Needed: 2.56 million sheets a year for the stator core of a small servo motor, stacked 64 mm long.

- An eight-pole magnet rotor, 39.5 mm across, turns inside at up to 4000 rpm, so the field alternates at up to 267 Hz.
- Twelve coils, one to a tooth, each of 33 turns of 0.85 mm wire. A 2.2 mm needle winds them from the bore.
- Slots are lined with 0.5 mm of insulation.
- The stack is dropped into a hot aluminium frame, bored 88 H6, and must still grip at 90 °C.
- A 4 mm pin at the top of that bore stands 2.2 mm inward and keys the stack.
- Peak torque is 5.7 N m.

Millions of equal sheets call for a progressive die. I take 0.5 mm M400-50A, a common grade that suits 267 Hz.

The outside is 88.1 mm, +0.095/0, so the interference is at least 0.078 mm. Aluminium outgrows steel by 0.068 mm at 90 °C, which leaves 0.010 mm. The 40.5 mm bore gives 0.5 mm of air round the rotor.

Slot mouths are 3 mm wide for the 2.2 mm needle. The teeth are parallel, 6.2 mm wide, so the iron has the same section along each coil. The slots widen outward to 38 mm from the axis, and the two coil sides in each fill 29% of the lined room. Much of the rest is the needle's lane.

The notch is 4.1 mm wide and 2.7 mm deep, clear of the pin's end. It lies behind a tooth, where the ring has the most iron.

CAD program (CadQuery, mm):

```python
"""Lamination."""

import math
import cadquery as cq

STATOR_D = 88
SLOTS = 12
LAMINATION_T = 0.5
STATOR_FIT, STATOR_BORE_D = 0.1, 40.5  # shrink fit; it still grips with the frame at 90 C
TOOTH_W, SLOT_TOP_R, SLOT_FLOOR_R, SLOT_CORNER_R = 6.2, 22.5, 38, 0.75
SLOT_MOUTH = 3  # the needle's lane keeps this width between the coils, down to the slot's floor
NOTCH_W, NOTCH_DEPTH = 4.1, 2.7  # runs on the pin, and clocks the laminations in the stacking fixture
SLOT_ANGLE = 180 / SLOTS


def lean(height, angle):
    return height * math.tan(math.radians(angle))


def slot_half_width(radius, inset=0):
    """Of a slot that lies along x, between parallel-sided teeth."""
    return lean(radius, SLOT_ANGLE) - (TOOTH_W / 2 + inset) / math.cos(math.radians(SLOT_ANGLE))


def slot_cutter():
    """One slot along x, with its mouth open to the bore."""
    mouth = STATOR_BORE_D / 2 - 1.5
    top, floor = slot_half_width(SLOT_TOP_R), slot_half_width(SLOT_FLOOR_R)
    lane = (
        cq.Workplane("XY", origin=(mouth, 0, 0))
        .box(SLOT_TOP_R + 1 - mouth, SLOT_MOUTH, LAMINATION_T, centered=(False, True, False))
    )
    lips = cq.selectors.BoxSelector(
        (SLOT_TOP_R - 0.1, -SLOT_MOUTH / 2 - 0.1, -1),
        (SLOT_TOP_R + 0.1, SLOT_MOUTH / 2 + 0.1, LAMINATION_T + 1),
    )
    return (
        cq.Workplane("XY")
        .polyline([(SLOT_TOP_R, -top), (SLOT_FLOOR_R, -floor), (SLOT_FLOOR_R, floor), (SLOT_TOP_R, top)])
        .close()
        .extrude(LAMINATION_T)
        .edges("|Z").fillet(SLOT_CORNER_R)
        .union(lane)
        .edges("|Z").edges(lips).fillet(LAMINATION_T / 2)
    )


def notch_cutter():
    floor, beyond = STATOR_D / 2 - NOTCH_DEPTH, STATOR_D / 2 + 1
    return (
        cq.Workplane("XY", origin=(0, floor, 0))
        .box(NOTCH_W, beyond - floor, LAMINATION_T, centered=(True, False, False))
        .edges("|Z").fillet(0.5)
    )


lamination = (
    cq.Workplane("XY")
    .circle((STATOR_D + STATOR_FIT) / 2)
    .circle(STATOR_BORE_D / 2)
    .extrude(LAMINATION_T)
)

slot = slot_cutter()
for i in range(SLOTS):
    lamination = lamination.cut(slot.rotate((0, 0, 0), (0, 0, 1), SLOT_ANGLE + i * 360 / SLOTS))

result = lamination.cut(notch_cutter())
```
